Each track of a small crawler hangs on a hollow beam with two upright side walls. This part closes the beam from above. Heights (z) are from the ground, lengths (y) run rearward.

- The walls stand 164 mm apart inside and end at y = 1,478. Their upper edges lie at z = 234 or higher.
- The front idler's axle is at y = 15, z = 158; its rim has a radius of 128.
- Sprocket teeth pass over the beam at z = 246.
- A bulkhead for the belt's tensioner stands at y = 990 to 1,010, up to z = 230. The tensioner's grease fitting points forward from it, at y = 958 to 974 and z = 185, and must be reached from above.
- The rear idler's fork slides under this part from y = 1,200 on. Its two cheeks, 71 to 81 mm off the centre line, have their top edges at z = 229.5 and press up with 15 kN together.
- Mud and stones; 8 a year.

The part has to join the walls, guide the fork and let a grease gun in. A flat plate of S355 does all three: 164 wide, 1,318 long and 10 thick, laser-cut and welded between the walls.

Its underside lies at z = 230, which leaves the fork half a millimetre of play. The cheeks run only 1 mm inside the walls, so their 15 kN goes almost straight into the welds and hardly bends the plate. Its top at z = 240 stands 6 above the walls' lowest edges, which gives the fillet welds a corner, and stays 6 under the sprocket's teeth.

It starts at y = 160. At this height the idler's rim reaches only y = 121, so the two stay well apart. One opening, 60 x 85 with corners of 15, runs from y = 890 to 975, over the grease fitting and the room ahead of it. The upper edges, which a hand meets, are broken on the router. Paint follows welding.

CAD program (build123d, mm):

```python
"""Beam top. z = 0 is the middle of its thickness, 235 above the ground; x = 0 is the beam's centre line, and y runs rearward as in the brief."""

from math import radians, sin, tan
from build123d import *

UP = (0, 0, 1)
BEAM_GAP = 164
BEAM_TOP_T = 10
BEAM_FROM = 160
BEAM_TO = 1478
TENSION_LUG_Y = 1000


def outline(corners, plane=Plane.XY):
    """A polygon; a third number rounds that corner."""
    if sum(a[0] * b[1] - b[0] * a[1] for a, b in zip(corners, corners[1:] + corners[:1])) < 0:
        corners = corners[::-1]
    points, turns = [Vector(*c[:2]) for c in corners], []
    for corner, p, before, after in zip(corners, points, points[-1:] + points, points[1:] + points[:1]):
        u, v, r = (before - p).normalized(), (after - p).normalized(), corner[2] if len(corner) > 2 else 0
        half = radians(u.get_angle(v)) / 2
        turns.append((p + u * r / tan(half), p + (u + v).normalized() * (r / sin(half) - r), p + v * r / tan(half)) if r else (p,))
    edges = [Edge.make_three_point_arc(*t) for t in turns if len(t) == 3] + [Edge.make_line(a[-1], b[0]) for a, b in zip(turns, turns[1:] + turns[:1]) if (a[-1] - b[0]).length > 1e-6]
    return plane * Face(Wire(edges))


def oblong(x0, x1, y0, y1, r=0, plane=Plane.XY):
    return outline([(x, y, r) if r else (x, y) for x, y in ((x0, y0), (x1, y0), (x1, y1), (x0, y1))], plane)


def plate(sketch, t):
    extrude(Pos(0, 0, -t / 2) * sketch, t, dir=UP)


def pierce(sketch):
    extrude(Pos(0, 0, -200) * sketch, 400, dir=UP, mode=Mode.SUBTRACT)


with BuildPart() as part:
    plate(oblong(-BEAM_GAP / 2, BEAM_GAP / 2, BEAM_FROM, BEAM_TO), BEAM_TOP_T)
    pierce(oblong(-30, 30, TENSION_LUG_Y - 110, TENSION_LUG_Y - 25, 15))  # for the grease gun

result = part.part
```
